- Holds a robot arm's shoulder bearings above a turning platform. Datum: shoulder axis at the robot's middle; x rearward, y up, z left.
- Bearings: two 30206 (62 outside, 17.25 wide), outer ends at z = 6 and 49. Parts turn against both ends.
- Platform: top at y = -69.6, 12.7 thick, front edge at x = -1.8. M6 screws rise at (x, z) = (20.2, 27), (34.2, 40), (50.2, 41). Its front edge has M6 threads at mid-height, at z = 14 and 41.
- Platform screw heads stand at radius 17 about the upright axis x = 64.2, z = 0, and need a key.
- The platform turns about that axis, and the housing swings past a motor that comes within 106 of it and reaches up to y = -50.
- On the inner face: a switch with M3 at (-20.15, -42.5) and (-9.85, -64.7), and an M6 stop screw at (31.5, -22.1).
- Loads: 15 N m about the vertical; 54 N m driven into the stop.
- Yearly: 150.

Slewing puts 15 N m across the bearings. Their rollers' load lines meet the axis 36 mm apart, so that is about 420 N on each. The seats must therefore be stiff and in line. I mill the housing from one 6061-T6 block, with the second seat picked up on the bore between the two.

The body is 42 wide. Each seat is 16.75 deep, so the bearing stands out 0.5 and the turning parts don't rub. A 55 mm bore between them leaves a shoulder for each cup, and 6.5 mm of wall surrounds them.

The foot widens toward the platform and has a toe that hooks over its front edge. Three M6 pull the housing down and two pull it back, so it is held in two directions. A round scoop in the foot clears the platform's screw heads and the key.

At 54 N m the stop screw takes 54 / 0.0385 = 1,400 N, so it gets 10 mm of thread. A hole on top lets grease in.

CAD program (FreeCAD, mm):

```python
"""Housing of the shoulder (J2) bearings. Here z = 0 is its inner face, 6.5 left of the robot's middle."""

import FreeCAD as App
import Part
from FreeCAD import Vector
from math import acos, atan2, cos, degrees, hypot, radians, sin, tan

J2_X, J2_Z = -64.2, 175
PITCH = {2: 0.4, 3: 0.5, 4: 0.7, 5: 0.8, 6: 1, 8: 1.25}  # ISO 261 coarse
TAP_DRILL = {2: 1.6, 3: 2.5, 4: 3.3, 5: 4.2, 6: 5, 8: 6.8}
CLEARANCE = {2: 2.4, 3: 3.4, 4: 4.5, 6: 6.6}  # ISO 273 medium
COUNTERBORE = {3: 6.2, 4: 7.6, 6: 10.6}
DRILL_POINT = 140
LEAD_IN = 0.5
PRESS = 0.02
B30206 = {"outside": 62, "width": 17.25}  # ISO 355
SWITCH_HOLES = [(11.1, -5.15), (-11.1, 5.15)]
SPACER_HEIGHT = 19
PLATE = 12.7
PLATE_TOP = SPACER_HEIGHT + PLATE
TURRET_HEIGHT = 63
TURRET_SINK = 3
TURRET_Z = PLATE_TOP - TURRET_SINK
TURRET_TOP = TURRET_Z + TURRET_HEIGHT
CONE_GAP = 0.5  # between a cone and what stands still beside it
PLATFORM_Z = TURRET_TOP + 1
PLATFORM_FRONT = -66
PLATFORM_TOP = PLATFORM_Z + PLATE
FOOT_FRONT, FOOT_REAR = -86, -1  # the toe is drawn in a little, to clear the motor beside the platform
HOUSING_R, HOUSING_IN, HOUSING_WIDTH, HOUSING_WAIST = 37.5, 6.5, 42, 55
SCOOP_X, SCOOP_R = 10, 34.7
HOUSING_SCREWS = [(-44, -27), (-30, -40), (-14, -41)]
FRONT_SCREWS, FRONT_SEAT = (-14, -41), 12
J2_STOP_AT = (38.5, -35)
J2_SWITCH_AT = (-15, -53.6)

X, Y, Z = Vector(1, 0, 0), Vector(0, 1, 0), Vector(0, 0, 1)


def facing(point, way):
    """A place whose z points the given way."""
    return App.Placement(Vector(*point), App.Rotation(Z, way))


def polar(radius, angle):
    return radius * cos(radians(angle)), radius * sin(radians(angle))


def above(points, z):
    """Holes or screws that enter from above at height z."""
    return [App.Placement(Vector(x, y, z), App.Rotation()) for x, y in points]


def below(points, z):
    return [App.Placement(Vector(x, y, z), App.Rotation(X, 180)) for x, y in points]


SIDE = App.Placement(Vector(J2_X, 0, J2_Z), App.Rotation(X, 90))  # on the J2 axis, y up
J2_HOUSING = SIDE * App.Placement(Vector(0, 0, HOUSING_IN), App.Rotation())
J2_SWITCH_ON_HOUSING = App.Placement(Vector(*J2_SWITCH_AT, 0), App.Rotation(Z, 90) * App.Rotation(X, 180))


def section(points):
    """The face in XZ that a turned piece is revolved from."""
    corners = [Vector(r, 0, z) for r, z in points]
    return Part.Face(Part.makePolygon(corners + corners[:1]))


def drilled(shape, places, *steps):
    """Cuts a stepped hole (diameter, depth), ... at each place."""
    points = [(0, 0), *[(d / 2, -depth) for d, depth in steps]]
    points += [(0, points[-1][1])] if points[-1][0] else []
    tool = section(points).revolve(Vector(0, 0, 0), Z, 360)
    for place in places:
        shape = shape.cut(tool.transformed(place.toMatrix()))
    return shape


def plain(shape, places, d, depth):
    return drilled(shape, places, (d, 0), (d, depth))


def point_of(d):
    return d / 2 / tan(radians(DRILL_POINT / 2))


def tapped(shape, places, d, engaged):
    """A blind thread for a screw that enters so far."""
    core, thread, hole = TAP_DRILL[d], engaged + 1.6 * PITCH[d], engaged + 3.2 * PITCH[d]
    return drilled(shape, places, (d, 0), (d, thread), (core, thread), (core, hole), (0, hole + point_of(core)))


def counterbored(shape, places, d, sink, depth):
    return drilled(
        shape, places, (COUNTERBORE[d], 0), (COUNTERBORE[d], sink), (CLEARANCE[d], sink), (CLEARANCE[d], depth)
    )


def seat(shape, places, d, depth):
    """A bore with its lead-in."""
    return drilled(shape, places, (d + 2 * LEAD_IN, 0), (d, LEAD_IN), (d, depth))


DECK, KEEL = PLATFORM_TOP - J2_Z, PLATFORM_Z - J2_Z  # the platform's faces, from the J2 axis


def touch(radius, x, y, side):
    """Where a taut line from (x, y) meets the circle round the J2 axis."""
    angle = degrees(atan2(y, x)) + side * degrees(acos(radius / hypot(x, y)))
    return Vector(*polar(radius, angle), 0)


def cheek_outline(radius):
    """Side of the housing, with the platform's place cut out of it."""
    toe, front, rear = FOOT_FRONT - J2_X, PLATFORM_FRONT - J2_X, FOOT_REAR - J2_X
    left = touch(radius, toe, KEEL, -1)
    right = touch(radius, rear, DECK, 1)
    points = [
        left,
        Vector(toe, KEEL, 0),
        Vector(front, KEEL, 0),
        Vector(front, DECK, 0),
        Vector(rear, DECK, 0),
        right,
    ]
    edges = [Part.LineSegment(a, b).toShape() for a, b in zip(points, points[1:])]
    edges.append(Part.Arc(right, Vector(0, radius, 0), left).toShape())
    return Part.Face(Part.Wire(edges))


def front_screws(x):
    return [facing((x, y, PLATFORM_Z + PLATE / 2), Vector(-1, 0, 0)) for y in FRONT_SCREWS]


J2_SEAT = B30206["width"] - CONE_GAP

from_base = J2_HOUSING.inverse()
part = cheek_outline(HOUSING_R).extrude(Vector(0, 0, HOUSING_WIDTH))

# room for the platform's screws
scoop = Part.makeCylinder(SCOOP_R, J2_Z, from_base.multVec(Vector(SCOOP_X, 0, PLATFORM_Z)), Y)
part = part.cut(scoop)

part = seat(part, above([(0, 0)], HOUSING_WIDTH) + below([(0, 0)], 0), B30206["outside"] - PRESS, J2_SEAT)
part = plain(part, above([(0, 0)], HOUSING_WIDTH), HOUSING_WAIST, HOUSING_WIDTH)
part = tapped(part, [from_base * place for place in below(HOUSING_SCREWS, PLATFORM_TOP)], 6, 25 - PLATE)
part = counterbored(
    part,
    [from_base * place for place in front_screws(PLATFORM_FRONT - FRONT_SEAT - 15)],
    6,
    15,
    15 + FRONT_SEAT,
)
part = tapped(part, [J2_SWITCH_ON_HOUSING * place for place in above(SWITCH_HOLES, 0)], 3, 5.7)
part = tapped(part, below([polar(*J2_STOP_AT)], 0), 6, 10)

# grease hole, begun 1 outside the housing
part = plain(part, [facing((0, HOUSING_R + 1, HOUSING_WIDTH / 2), Y)], 5, HOUSING_R - HOUSING_WAIST / 2 + 2)

result = part.removeSplitter()
Part.show(result)
```
